A robot vacuum cleaner parks over two sprung pins, which charge it at 24 V and 2 A. Design the plate that one pin presses on.

The datum is the chassis's underside. The floor there is 2.4 mm thick, with an opening 12.4 mm long fore and aft and 16.4 mm across. The contact face must lie 0.5 mm below the underside. Inside, two bosses 4.8 mm wide stand 26 mm apart across the machine, centred on the opening. Their tops are 8 mm above the datum and take 2.2 mm screws. A lead must be soldered on inside.

The face gets dust, damp and repeated wiping by the pin. With two in each machine, that makes 100,000 a year.

The current is small: a strip 12 × 0.5 mm has 6 mm² and carries 2 A at 0.33 A/mm². Brass C260 bends and solders well, and nickel plating protects the face from damp and wear. At 100,000 a year it is blanked and bent from strip.

The pad is 16 mm long and fills the opening with 0.2 mm to spare on each side. A riser at each end climbs 8.5 mm to a tab on its boss. With support at both ends, an off-centre pin cannot tip the pad as it could on a single leg.

Each tab is 9 mm long with a 2.5 mm hole, which leaves metal beside the screw for the lead. The bends have 0.5 mm inside radius, equal to the thickness. Both ends are alike, so the contact fits either way round.

CAD program (CadQuery, mm):

```python
"""Charging contact. A pad between two risers, each with a tab for a screw; the lead is soldered to one of the tabs.

The part's z = 0 is its contact face, 0.5 mm below the chassis's underside; y runs across the machine.
CONTACT_Z and CONTACT_SEAT are heights above the ground, which is 10 mm below the underside.
"""

import cadquery as cq

SMALL_CLEAR = 2.5
CONTACT = (12, 16)
CONTACT_T = 0.5
CONTACT_Z = 9.5
CONTACT_SEAT = 18
CONTACT_SCREW = 13

CONTACT_TAB = 9

t, half, rise = CONTACT_T, CONTACT[1] / 2, CONTACT_SEAT - CONTACT_Z
side = [(half, 0), (half, rise), (half + CONTACT_TAB, rise), (half + CONTACT_TAB, rise + t), (half - t, rise + t), (half - t, t)]

body = (
    cq.Workplane("YZ")
    .polyline(side + [(-y, z) for y, z in side[::-1]])
    .close()
    .extrude(CONTACT[0] / 2, both=True)
)
for corners, r in (((side[0], side[4]), 2 * t), ((side[1], side[5]), t)):
    body = (
        body.edges("|X")
        .filter(lambda e: (round(abs(e.Center().y), 3), round(e.Center().z, 3)) in corners)
        .fillet(r)
    )

screw_holes = (
    cq.Workplane("XY", origin=(0, 0, rise))
    .pushPoints([(0, CONTACT_SCREW), (0, -CONTACT_SCREW)])
    .circle(SMALL_CLEAR / 2)
    .extrude(t)
)

result = body.cut(screw_holes)
```
